- A reception robot's upper body stands on one square steel tube, 40 mm with a 5 mm wall. This piece joins the tube to the deck below it.
- Datum: the tube's axis, on the deck's top face.
- Deck: 6.35 mm aluminium, with four 9 mm holes on an 80 mm square about the datum.
- Load: about 20 kg from above, and a bending moment of 50 N m in any direction when somebody pulls at the shoulders.
- Room: a cover lies 12 mm above the deck. Its opening is 126 mm wide and reaches 98 mm ahead of the datum and 62 mm behind it. Screw heads must stay inside that opening.
- Dry indoor air.
- Needed: 100 a year.

A moment of 50 N m has to pass from a 40 mm tube to four holes 80 mm apart. A flat plate does this, and in mild steel it can be welded to the tube all round. It is laser cut and powder coated after welding.

The plate is 110 mm square with 10 mm corners. That leaves 15 mm from each hole's centre to the edge and stays inside the cover's opening.

Two screws share 50 N m / 80 mm = 625 N. Their lever to the tube's face is 20 mm, so the plate sees 12.5 N m over its 110 mm width: about 11 MPa at 7.94 mm thick. Strength would allow less. The thickness keeps the foot stiff under a tall column and flatter after welding.

The four holes are 9 mm for M8 screws. There is a 20 mm hole in the middle.

The model, in FreeCAD:

```python
"""Column foot."""

import FreeCAD as App
import Part
from FreeCAD import Vector

SIDES = (1, -1)
FOOT_T = 7.94
CLEAR = {8: 9}
FOOT = 110
FOOT_BOLTS = 80


def corners(w, h, x=0, y=0):
    return [(x + i * w / 2, y + j * h / 2) for i in SIDES for j in SIDES]


def column_foot():
    plate = Part.makeBox(FOOT, FOOT, FOOT_T, Vector(-FOOT / 2, -FOOT / 2, 0))
    upright = [
        e for e in plate.Edges
        if abs(e.Vertexes[0].Z - e.Vertexes[-1].Z) > FOOT_T / 2
    ]
    plate = plate.makeFillet(10, upright)
    holes = [Part.makeCylinder(10, FOOT_T + 2, Vector(0, 0, -1))]
    for x, y in corners(FOOT_BOLTS, FOOT_BOLTS):
        holes.append(Part.makeCylinder(CLEAR[8] / 2, FOOT_T + 2, Vector(x, y, -1)))
    return plate.cut(holes)


result = column_foot()
Part.show(result)
```
